If a film feeder's carriage overruns, a shock absorber stops it. This part holds the absorber at the rear end of the carriage's beam. Dimensions are from the beam's inner side face and its top.

- Absorber: M12 × 1 body, parallel to the beam, axis 15 mm in from the side face and 8 mm above the top. It is adjusted along its thread.
- Beam: aluminium, side face 65 mm high, 30 mm thick. The part's middle lies 26 mm from the rear end.
- It must absorb 6 J in 10 mm, a mean force of 600 N along the beam.
- Guide blocks pass alongside, reaching 2 mm in from the side face, from 4 mm above the top.
- Carriage plates pass 28 mm above the top; films pass 50 mm in.
- Needed: 20 yearly.

The absorber sits higher than the face that can hold it, so the force also tries to turn the holder. A 20 mm thick 6061 block, milled from plate, bolts flat to the beam's side and rises past its top.

Two M6 screws, 33 mm apart in height, clamp it. The axis is 43.5 mm above their middle, so the upper screw has to hold 300 + 600 × 43.5/33 = 1,090 N. Tightened to about 9 kN it holds 1,350 N by friction, enough for the mean force. The absorber's force can peak at 1.5 times its mean: at 900 N the upper screw has to hold 450 + 900 × 43.5/33 = 1,640 N, and the block may slip until the screws bear in their 6.6 mm holes. That puts about 90 N/mm² of shear on an M6 core, which a class 8.8 screw carries easily. After an overrun, check the absorber's place and retighten the screws.

Above the beam the block steps back 4 mm, which clears the guide blocks by 2 mm. It ends 19 mm above the beam, 9 mm under the carriage plates, and reaches 26 mm in, well short of the films.

The M12 × 1 thread runs through the full 20 mm. A lock nut on its face keeps the setting.

CAD program (build123d, mm):

```python
"""Buffer block. x and z are the machine's: the beam's inner side face lies at x = -170, its top at z = 997. y runs along the beam from the block's middle."""

from build123d import *

GRID = 30
SCREW_L = 540
GANTRY_X = 185
BEAM_Z = 932
BEAM_H = 65
BEAM_FRONT = -80
BEAM_TOP = BEAM_Z + BEAM_H
BEAM_INSIDE = GANTRY_X - GRID / 2
FEED_SCREW = (-234, BEAM_FRONT + SCREW_L, 1005)  # the screw that drives the carriage; only its height is used here
BUFFER_X = -155
BUFFER_Z = FEED_SCREW[2]
BUFFER_W = 22
BUFFER_BLOCK_T = 20
BUFFER_BLOCK_SCREWS = (945, 978)
CLEAR = {3: 3.4, 4: 4.5, 5: 5.5, 6: 6.6, 8: 9}
COUNTERBORE = {3: 6.2, 4: 7.8, 5: 9.5, 6: 11, 8: 14}
SUNK = {d: d + 0.5 for d in CLEAR}
WAY = {"+X": (1, 0, 0), "-X": (-1, 0, 0), "+Y": (0, 1, 0), "-Y": (0, -1, 0), "+Z": (0, 0, 1), "-Z": (0, 0, -1)}
HANGING = (Align.CENTER, Align.CENTER, Align.MAX)


def facing(origin, z, x=None):
    """A place whose z and x point the named ways."""
    return Plane(origin, x_dir=WAY[x or ("+Y" if z[1] == "X" else "+X")], z_dir=WAY[z]).location


def spots(face, level, points):
    """Places on the face that looks the named way; the points give the other two coordinates in x, y, z order."""
    k = "XYZ".index(face[1])
    return [facing((*p[:k], level, *p[k:]), face) for p in points]


def prism(points, z0, z1, r=0, plane=Plane.XY, mode=Mode.ADD):
    """An outline with its corners rounded by r, extruded from z0 to z1 off the plane."""
    with BuildSketch(plane.offset(z0)) as outline:
        Polygon(*points, align=None)
        if r:
            fillet(outline.vertices(), r)
    extrude(outline.sketch, z1 - z0, dir=plane.z_dir, mode=mode)


def drill(face, level, points, d, depth):
    with Locations(*spots(face, level, points)):
        Cylinder(d / 2, depth, align=HANGING, mode=Mode.SUBTRACT)


def counterbore(face, level, points, d, depth):
    """Clearance holes with room for the heads of ISO 4762 screws."""
    drill(face, level, points, CLEAR[d], depth)
    drill(face, level, points, COUNTERBORE[d], SUNK[d])


x0, x1, foot, top, half = BUFFER_X - BUFFER_W / 2, BUFFER_X + BUFFER_W / 2, BEAM_Z + 3, BUFFER_Z + BUFFER_W / 2, BUFFER_BLOCK_T / 2
with BuildPart() as holder:  # it steps back where the guide blocks pass
    prism([(-BEAM_INSIDE, foot), (x1, foot), (x1, top), (x0, top), (x0, BEAM_TOP), (-BEAM_INSIDE, BEAM_TOP - 9)], -half, half, 6.5, Plane.XZ)
    drill("+Y", half, [(BUFFER_X, BUFFER_Z)], 12, BUFFER_BLOCK_T)  # M12 x 1 shock absorber
    counterbore("+X", x1, [(0, z) for z in BUFFER_BLOCK_SCREWS], 6, x1 + BEAM_INSIDE)

result = holder.part
```
